Inside a robot arm, this bracket holds a connector panel above three motors and takes the pull of a cable conduit, allowed for as 30 N; 600 are needed a year. From the elbow axis and the rear seat, M4 threads lie at (−52, ±12) on that seat and at (164, 10) and (164, 24) on a seat 52 mm higher; the panel's underside passes x 14 at 141 mm and falls 8° forward, with six M3 standoffs 6.5 mm long at (−2, ±27), (30, ±21) and (104, ±12) along its slope from that point and cover screws, M3, at −18, 47 and 107, ±28, counted likewise. The motors reach 74 mm (60 mm square, on the axis), 112 mm (40 mm square, at 86, 24) and 79 mm (at 74, −27); a 54 mm round flange stands on the front seat at (129, −20), and connectors hang through the middle.

The bracket is a sloping deck on two legs, laser cut from 3 mm DC01 and bent four times at 3 mm inside radius. Steel of this thickness gives the cover's M3 screws six turns of thread.

The rear leg is 36 mm wide and passes 2.5 mm behind the large motor. The conduit pulls at the top of its fitting, 39 mm above the panel's underside and so 180 mm above the rear seat. If the leg took this pull alone as a cantilever, the stress would be 30 × 180 / 54 = 100 MPa, which DC01 bears. The front leg is 26 mm wide and stands off centre, from y 4 to 30, because a central one would hit the round flange.

The deck lies 6.5 mm under the panel and clears the tallest motor by about 7 mm. One large opening lets the conduit fitting, socket, air fittings and button through with their leads. A hole in the rear leg takes an earth screw.

The part in OpenSCAD (millimetres):

```openscad
// Panel bracket. x is from the elbow axis, but for the deck's outline, opening, standoffs and cover screws it runs along the slope from PANEL_X; the rear seat lies at z 220.

$fn = 96;

CLEAR_3 = 3.4;
CLEAR_4 = 4.5;
GLAND_M = 32;
REAR_PAD_Z = 220;
WALL_Z = 263;
COVER_WALL = 2.8;
PANEL_X = 14;
PANEL_Z = 361;
PANEL_TILT = 8;
COVER_BOSS_H = 3.7;
COVER_SCREWS = [for (x = [-18, 47, 107], y = [-28, 28]) [x, y]];
PANEL_STANDOFFS = [for (p = [[-2, 27], [30, 21], [104, 12]], side = [-1, 1]) [p.x, side * p.y]];
AIR_X = 83;
CARRIER_T = 9;
CARRIER_Z = WALL_Z + CARRIER_T;
SHEET_T = 3;
BEND_R = 3;
BEND_STEPS = 24;
BRACKET_REAR_X = -34;
BRACKET_FRONT_X = 152;
BRACKET_ENDS = [-58, 171];
BRACKET_W = 76;
BRACKET_DECK = [-26, 126];
REAR_LEG_Y = [-18, 18];
FRONT_LEG_Y = [4, 30];
BRACKET_REAR_SCREWS = [[-52, -12], [-52, 12]];
BRACKET_FRONT_SCREWS = [[164, 10], [164, 24]];
ARM_EARTH_Z = 316;

DECK_DROP = COVER_WALL + COVER_BOSS_H;  // from the panel down to the bracket

function lean(height, angle) = height * tan(angle);

function panel_height(x) = PANEL_Z - lean(x - PANEL_X, PANEL_TILT);

function deck_height(x) = panel_height(x) - (DECK_DROP + SHEET_T / 2) / cos(PANEL_TILT);

BRACKET_LINE = [
    [BRACKET_ENDS[0], REAR_PAD_Z + SHEET_T / 2],
    [BRACKET_REAR_X, REAR_PAD_Z + SHEET_T / 2],
    [BRACKET_REAR_X, deck_height(BRACKET_REAR_X)],
    [BRACKET_FRONT_X, deck_height(BRACKET_FRONT_X)],
    [BRACKET_FRONT_X, CARRIER_Z + SHEET_T / 2],
    [BRACKET_ENDS[1], CARRIER_Z + SHEET_T / 2]
];
BRACKET_CHAMFER = 8;

function heading(a, b) = atan2(b.y - a.y, b.x - a.x);
function left(angle) = [-sin(angle), cos(angle)];

// One face of the sheet, at distance d to the left of its middle line.
function sheet_face(line, d) =
    let (n = len(line) - 1, r = BEND_R + SHEET_T / 2)
    [
        line[0] + d * left(heading(line[0], line[1])),
        for (i = [1 : n - 1])
            let (
                a = heading(line[i - 1], line[i]),
                turn = heading(line[i], line[i + 1]) - a,
                s = sign(turn),
                centre = line[i] - r * tan(abs(turn) / 2) * [cos(a), sin(a)] + s * r * left(a)
            )
            for (k = [0 : BEND_STEPS])
                centre - (s * r - d) * left(a + turn * k / BEND_STEPS),
        line[n] + d * left(heading(line[n - 1], line[n]))
    ];

// The bracket's outline, in the panel's coordinates.
function bracket_plan(rear = -200, front = 250) =
    let (a = BRACKET_DECK[0], b = BRACKET_DECK[1], w = BRACKET_W / 2, c = BRACKET_CHAMFER)
    [
        [rear, REAR_LEG_Y[0]], [a - 2 * c, REAR_LEG_Y[0]], [a + c / 2, -w],
        [b - c - 4, -w], [b - 4, c - w], [b - 4, FRONT_LEG_Y[0]], [front, FRONT_LEG_Y[0]],
        [front, FRONT_LEG_Y[1]], [b - 4, FRONT_LEG_Y[1]], [b - c - 4, w],
        [a + c / 2, w], [a - 2 * c, REAR_LEG_Y[1]], [rear, REAR_LEG_Y[1]]
    ];

plan = [for (p = bracket_plan())
    [PANEL_X + p.x * cos(PANEL_TILT) - (DECK_DROP + SHEET_T / 2) * sin(PANEL_TILT), p.y]];

module on_panel() {
    translate([PANEL_X, 0, PANEL_Z]) rotate([0, PANEL_TILT, 0]) children();
}

module rounded_box(x0, x1, width, radius) {
    translate([(x0 + x1) / 2, 0])
        offset(r = radius)
            square([x1 - x0 - 2 * radius, width - 2 * radius], center = true);
}

// What hangs under the panel passes through this in the bracket.
module deck_opening() {
    offset(r = -3) offset(delta = 3) union() {
        circle(GLAND_M / 2 + 2);
        rounded_box(0, AIR_X, 24, 2);
        rounded_box(AIR_X - 30, AIR_X + 14, 57, 5);
    }
}

// The side view of sheet that is bent along this middle line.
module bent_strip(line) {
    upper = sheet_face(line, SHEET_T / 2);
    lower = sheet_face(line, -SHEET_T / 2);
    polygon(concat(lower, [for (i = [len(upper) - 1 : -1 : 0]) upper[i]]));
}

module hole(d, depth) {
    cylinder(d = d, h = 2 * depth, center = true);
}

difference() {
    intersection() {
        rotate([90, 0, 0])
            linear_extrude(height = BRACKET_W + 2, center = true)
                bent_strip(BRACKET_LINE);
        translate([0, 0, REAR_PAD_Z - 1])
            linear_extrude(height = 200)
                polygon(plan);
    }
    on_panel() {
        translate([0, 0, -15]) linear_extrude(height = 15) deck_opening();
        for (p = COVER_SCREWS) translate(p) hole(3, 15);
        for (p = PANEL_STANDOFFS) translate(p) hole(CLEAR_3, 15);
    }
    for (p = BRACKET_REAR_SCREWS)
        translate([p.x, p.y, REAR_PAD_Z]) hole(CLEAR_4, 5);
    for (p = BRACKET_FRONT_SCREWS)
        translate([p.x, p.y, CARRIER_Z]) hole(CLEAR_4, 5);
    translate([BRACKET_REAR_X + SHEET_T / 2, 0, ARM_EARTH_Z])
        rotate([0, 90, 0]) hole(CLEAR_4, 5);
}
```
